Wires for a robot's wrist run through a hollow reducer whose input shaft spins at up to 2,900 rpm. Keep them off it. Datum: the reducer's output face, which turns slowly with the forearm. It has an eye Ø31, 3 deep, and three M3 threads 6 deep on a 38 mm circle. Behind it the spinning shaft has a 21 mm bore and ends 61 mm back. In front, the forearm leaves a Ø49 opening round the eye. The wires lie greased and twist 180° each way. Their plugs, up to 6.9 × 11.4 mm in section, must pass through one at a time. Nothing may touch the shaft. We need 1,500 a year.

A thin tube fixed to the slow side and standing free inside the fast shaft answers this. I turn it from acetal, which is slippery against greased wires and doesn't hurt their insulation.

The largest plug measures 13.3 mm across its corners, so the bore is 15 mm. With 2 mm walls the outside is 19 mm, which leaves 1 mm all round in the 21 mm shaft. The tube is held at one end only, so it must start out true: a spigot 30.96 mm across and 2.5 mm high centres it in the eye.

A flange 46 mm across and 5 mm thick takes the three M3 screws and fits the forearm's opening. The tube reaches 70 mm back, 9 mm beyond the end of the shaft, so wires that bend away there don't meet the spinning edge. Both mouths of the bore are bevelled by 0.5 mm.

CAD program (CadQuery, mm):

```python
"""J4 cable tube."""

import cadquery as cq

LEAD_IN = 0.5
PLAY = 0.04
CLEAR = 3.4
REGISTER = 2.5
SCREW, OUT_Z, SHAFT, TAIL = 3, 31, 30, 30  # the reducer, size 20
TUBE_PCD, TUBE_SIZE, TUBE_FLANGE = 38, (19, 15), 5  # cable tube: outside and bore
POST_ANGLE = 140


def cable_tube():
    """Lines the spinning bore of a hollow reducer, centred by a spigot in the output's eye."""
    end, (d, bore) = -OUT_Z - TAIL - 9, TUBE_SIZE
    output_eye = SHAFT + 1

    tube = (
        cq.Workplane("XY", origin=(0, 0, end))
        .circle(d / 2)
        .extrude(-REGISTER - end)
        .faces("<Z")
        .edges()
        .chamfer(LEAD_IN)
    )
    spigot = (
        cq.Workplane("XY", origin=(0, 0, -REGISTER))
        .circle((output_eye - PLAY) / 2)
        .extrude(REGISTER)
        .faces("<Z")
        .edges()
        .chamfer(LEAD_IN)
    )
    flange = (
        cq.Workplane("XY")
        .circle((TUBE_PCD + 4 * SCREW - 4) / 2)
        .extrude(TUBE_FLANGE)
        .edges("%CIRCLE")
        .chamfer(LEAD_IN)
    )

    # bore, with a lead-in at both ends
    body = (
        tube.union(spigot)
        .union(flange)
        .faces(">Z")
        .workplane(origin=(0, 0, 0))
        .hole(bore)
        .edges(cq.selectors.RadiusNthSelector(0))
        .chamfer(LEAD_IN)
    )

    # flange holes
    return (
        body.faces(">Z")
        .workplane(origin=(0, 0, 0))
        .polarArray(TUBE_PCD / 2, POST_ANGLE + 60, 360, 3)
        .hole(CLEAR)
    )


result = cable_tube()
```
